To engrave the inside of a ring, a diamond has to reach into it sideways from an upright steel bar. Design the arm between them.

- The bar is 8 mm in diameter and can take a cross hole of up to 5.5 mm. The joint is permanent.
- The diamond's axis is parallel to the bar, 24 mm from the bar's axis. Its shank is 3.175 mm, its length 9 mm, with the point downward. Customers change it.
- The smallest ring has a 16 mm bore. Arm and diamond together must go in and touch its lowest point.
- When not in use the arm is drawn up into a slot 6 mm wide. The slot's roof lies 3 mm above the cross hole's axis, and its round end 32 mm from the bar's axis.

The work pushes up on the point with at most 17 N. The point should give less than 0.02 mm from the arm's bending. One in each machine, 400 a year.

I take a plain round arm, 5 mm in diameter, cut from bright C45 bar, ground for a press fit in the upright bar, and blackened. It leaves 1.5 mm of the upright bar on each side of the hole and 0.5 mm each side in the slot.

The diamond's shank passes through a 3.2 mm cross hole, with its top level with the arm's. The pair is then 9 mm high, which enters a 16 mm bore, and the point stands 4 mm below the arm.

The free length from the bar's surface is 20 mm. At 17 N the stress there is 17 x 20 / 12.3 = 28 MPa, and the arm bends by less than 0.01 mm.

The arm is 33 mm long: 3 mm behind the bar's axis, 24 mm to the diamond and 6 mm beyond it. That last piece is tapped M3 from the end, so a set screw grips the shank and stays inside the arm.

The model, in OpenSCAD:

```openscad
// Ring tool arm, drawn on end: z runs along it from the end inside the upright bar, whose axis crosses at z = 3. The diamond's hole runs along x.

$fn = 96;

ARM_D = 5;
ARM_L = 33;
ARM_HEEL = 3;
ARM_REACH = 24;
BEVEL = 0.3;
DIAMOND_D = 3.2;
THREAD_D = 3;
eps = 0.01;

reach = ARM_HEEL + ARM_REACH;

// A plain rod, with its outer edges bevelled.
module rod(d, h, bevel) {
    r = d / 2;
    rotate_extrude()
        polygon([
            [0, 0], [r - bevel, 0], [r, bevel],
            [r, h - bevel], [r - bevel, h], [0, h]
        ]);
}

difference() {
    rod(ARM_D, ARM_L, BEVEL);

    translate([0, 0, reach])
        rotate([0, 90, 0])
            cylinder(d = DIAMOND_D, h = ARM_D + 2 * eps, center = true);

    // A thread at its major diameter, open into the diamond's hole.
    translate([0, 0, reach])
        cylinder(d = THREAD_D, h = ARM_L - reach + eps);
}
```
